- Fixed part of the right half of a drone's tailplane, with the elevator hinged behind it. Together they need at least 0.05 m².
- Datum: the root face on the hinge line, at chord height.
- Root section: 202 mm chord, 8.5 % thick plus a wedge that grows evenly to a 3 mm blunt trailing edge (18 mm at the thickest), symmetrical, leading edge 144 mm ahead of the datum. A rib is glued to this face.
- Elevator hinge line: 220 mm long, square to the root; hinges at 45 and 189 mm, with arms 5 x 3 x 17.
- A 6 mm carbon rod, 110 mm ahead, reaches 213 mm in.
- A servo tray of 48 x 50 mm lies 3.5 to 51.5 mm from the root and 37 to 87 ahead, with its top 3.5 mm above the chord plane. Its lead enters at the root, 65 mm ahead.
- Air load: 17 N.
- 300 a year.

The root is only 18 mm thick. Two 5 mm skins would leave at most 8 mm of hollow and need a closing panel, so I mould it solid in foam. That is 0.55 litres, or roughly 33 g in bead foam of 60 g/l.

The planform keeps almost its full chord for most of its 279 mm and rounds off at the tip. With the elevator that gives 0.054 m². Outboard of the hinge line the tip runs to the trailing edge and shields the elevator's end.

Foam does not carry the bending. The rod lies in a channel from below: 17 N acting 140 mm out is 2.4 N·m, and the rod takes it to the root.

Every recess opens to the underside, so the mould needs no slides, and only the hinge notches break the upper skin. The servo pocket leaves about 4 mm of foam above it. A small pocket leads from the root face into it for the cable. The hinge arms drop into their own channels, with notches for the knuckles.

The model, in FreeCAD:

```python
"""Right stabiliser. x and y are the aircraft's, to the left and aft; z runs up from the chord plane. The brief's datum lies at (-77, 850, 0), and the tip towards -x."""

import math
import FreeCAD as App
import Part
from FreeCAD import Vector

FAR = 200  # how far an open pocket runs out of its piece
FOAM_DRAFT = 1.5  # degrees, on the webs and hollows of foam mouldings
STAB = [(77, 706, 908, 0), (200, 710, 909, 0), (300, 715, 911, 0), (330, 723, 911, 0), (344, 736, 910, 0), (352, 756, 907, 0), (356, 788, 901, 0)]
TAIL_FOIL = 0.085  # thickness as a share of the chord
EDGE_T = 3  # blunt trailing edges
RIB = (69, 77)
ROD_Y = 740
ROD_END = 290
ROD_D = 6
TAIL_PLUG_Y = 785
HINGE_START = Vector(77, 850, 0)
HINGE_LENGTH = 220
HORN = 11
HOLE = (3, -17)
SERVO_Z = -2.7
SLOPE = 1
HINGES = (45, 189)
NOTCH = 4.2
HINGE_GAP = 0.6
HINGE_W = 5
HINGE_T = 3
HINGE_L = 17
SHAFT_Y = 8
ARM_X = 3.5
ARM_L = 13
TRAY_X = (-37, 11)
TRAY_Y = 25
TRAY_Z = (-5.2, 6.2)
LINK_L = 57


def about(middle, size):
    return middle - size / 2, middle + size / 2


def grown(limits, by):
    return limits[0] - by, limits[1] + by


def block(x, y, z, at=Vector()):
    return Part.makeBox(x[1] - x[0], y[1] - y[0], z[1] - z[0], at + Vector(x[0], y[0], z[0]))


def rectangle(x, y, z, r=0):
    """A level outline, with rounded corners if r is given."""
    if not r:
        return Part.makePolygon([Vector(x[0], y[0], z), Vector(x[1], y[0], z), Vector(x[1], y[1], z), Vector(x[0], y[1], z), Vector(x[0], y[0], z)])
    centres = [(x[1] - r, y[1] - r), (x[0] + r, y[1] - r), (x[0] + r, y[0] + r), (x[1] - r, y[0] + r)]
    arcs = [Part.makeCircle(r, Vector(u, v, z), Vector(0, 0, 1), 90 * k, 90 * k + 90) for k, (u, v) in enumerate(centres)]
    lines = [Part.makeLine(a.Vertexes[-1].Point, b.Vertexes[0].Point) for a, b in zip(arcs, arcs[1:] + arcs[:1])]
    return Part.Wire([edge for pair in zip(arcs, lines) for edge in pair])


def blend(rows, at):
    """The row at a station, on curves that pass through the given rows and never overshoot them."""
    steps = [b[0] - a[0] for a, b in zip(rows, rows[1:])]
    rates = [[(v - u) / h for u, v in zip(a, b)] for a, b, h in zip(rows, rows[1:], steps)]
    slopes = [rates[0], *([2 * p * q / (p + q) if p * q > 0 else 0 for p, q in zip(a, b)] for a, b in zip(rates, rates[1:])), rates[-1]]
    k = min(max(sum(r[0] <= at for r in rows) - 1, 0), len(steps) - 1)
    h, t = steps[k], (at - rows[k][0]) / steps[k]
    return [(1 + 2 * t) * (1 - t) ** 2 * a + t * (1 - t) ** 2 * h * p + t * t * (3 - 2 * t) * b + t * t * (t - 1) * h * q
            for a, b, p, q in zip(rows[k], rows[k + 1], slopes[k], slopes[k + 1])]


def stations(rows, count):
    """Rows at even steps along the outline."""
    run = [0]
    for a, b in zip(rows, rows[1:]):
        run.append(run[-1] + math.hypot(b[0] - a[0], 1.5 * max(abs(v - u) for u, v in zip(a[1:4], b[1:4]))))
    table = [(s, *r) for s, r in zip(run, rows)]
    return [blend(table, run[-1] * i / (count - 1))[1:] for i in range(count)]


def foil_z(row, y):
    """Lower and upper skin of a symmetric aerofoil of the four-digit family at y."""
    _, nose, tail, z = row
    chord, s = tail - nose, max(y - nose, 0) / (tail - nose)
    half = 5 * TAIL_FOIL * chord * (0.2969 * s ** 0.5 - 0.126 * s - 0.3516 * s ** 2 + 0.2843 * s ** 3 - 0.1036 * s ** 4) + EDGE_T / 2 * s
    return z - half, z + half


def foil(row):
    x = row[0]
    ys = [row[1] + (row[2] - row[1]) * (0.3 * (1 - math.cos(math.pi * k / 10)) + 0.4 * (k / 10) ** 2) for k in range(11)]
    points = [Vector(x, y, foil_z(row, y)[1]) for y in ys[::-1]] + [Vector(x, y, foil_z(row, y)[0]) for y in ys[1:]]
    curve = Part.BSplineCurve()
    curve.interpolate(Points=points, Parameters=[float(k) for k in range(len(points))])
    return Part.Wire([curve.toShape(), Part.makeLine(points[-1], points[0])])


def skin():
    return Part.makeLoft([foil(row) for row in stations(STAB, 18)], True, False, False, 8)


def servo_place():
    """The place of the servo's tray, whose pushrod runs along y from the servo's arm to the horn."""
    lean = math.radians(SLOPE)
    pin_z = SERVO_Z + SHAFT_Y * math.sin(lean) - ARM_L * math.cos(lean)
    rise = math.asin((HOLE[1] - pin_z) / LINK_L)
    pin_y = HOLE[0] - LINK_L * math.cos(rise)
    tray = Vector(HORN + ARM_X, pin_y - SHAFT_Y * math.cos(lean) - ARM_L * math.sin(lean), SERVO_Z)
    turn = App.Rotation(Vector(1, 0, 0), SLOPE) * App.Rotation(Vector(0, 0, 1), 180)
    return App.Placement(HINGE_START + tray, turn)


def hinge_beds():
    """Channels from below for the hinges' arms, and notches for their knuckles, ahead of the hinge line."""
    beds = []
    for x in HINGES:
        beds.append(block(about(x, HINGE_W), (-HINGE_L, 0), (-30, HINGE_T / 2), HINGE_START))
        beds.append(block(about(x, HINGE_W + 1.4), (-NOTCH, 0), (-30, 30), HINGE_START))
    return beds


def pocket(x, y, top, r=0):
    """Open to the underside, and wider towards it."""
    depth = 35
    widening = depth * math.tan(math.radians(FOAM_DRAFT))
    mouth = rectangle(grown(x, widening), grown(y, widening), top - depth, r + widening if r else 0)
    return Part.makeLoft([mouth, rectangle(x, y, top, r)], True, True)


def servo_pocket():
    room = pocket(grown(TRAY_X, 0.1), about(0, 2 * TRAY_Y + 0.2), TRAY_Z[1], 3)
    return room.transformed(servo_place().toMatrix())


def channel(x, y, z, d):
    """The bed of a spar, open to the underside."""
    r, lean = d / 2, math.radians(FOAM_DRAFT)
    mouth = r / math.cos(lean) + 30 * math.tan(lean)
    corner = r - 0.01
    flat = (r - corner) * math.tan(math.pi / 4 - lean / 2)  # half the width left between the rounded corners

    def on_corner(side, angle):
        return Vector(x[0], y + side * (flat + corner * math.cos(angle)), z + r - corner + corner * math.sin(angle))

    middle = (lean + math.pi / 2) / 2
    right = [on_corner(1, a) for a in (lean, middle, math.pi / 2)]
    left = [on_corner(-1, a) for a in (math.pi / 2, middle, lean)]
    low_left, low_right = Vector(x[0], y - mouth, z - 30), Vector(x[0], y + mouth, z - 30)
    outline = Part.Wire([
        Part.makeLine(low_left, low_right),
        Part.makeLine(low_right, right[0]),
        Part.Arc(*right).toShape(),
        Part.makeLine(right[2], left[0]),
        Part.Arc(*left).toShape(),
        Part.makeLine(left[2], low_left),
    ])
    return Part.Face(outline).extrude(Vector(x[1] - x[0], 0, 0))


def make_left_stabiliser():
    """Solid, and lying along x with its pockets below."""
    outer = skin().cut(block((-30, HINGE_LENGTH), (-HINGE_GAP, FAR), (-30, 30), HINGE_START))
    under = [
        channel((62, ROD_END), ROD_Y, 0, ROD_D),
        pocket((RIB[0], RIB[1] + 18), about(TAIL_PLUG_Y, 8), 3),
        servo_pocket(),
        *hinge_beds(),
    ]
    return outer.cut(under)


part = make_left_stabiliser()

result = part.mirror(Vector(0, 0, 0), Vector(1, 0, 0))
Part.show(result)
```
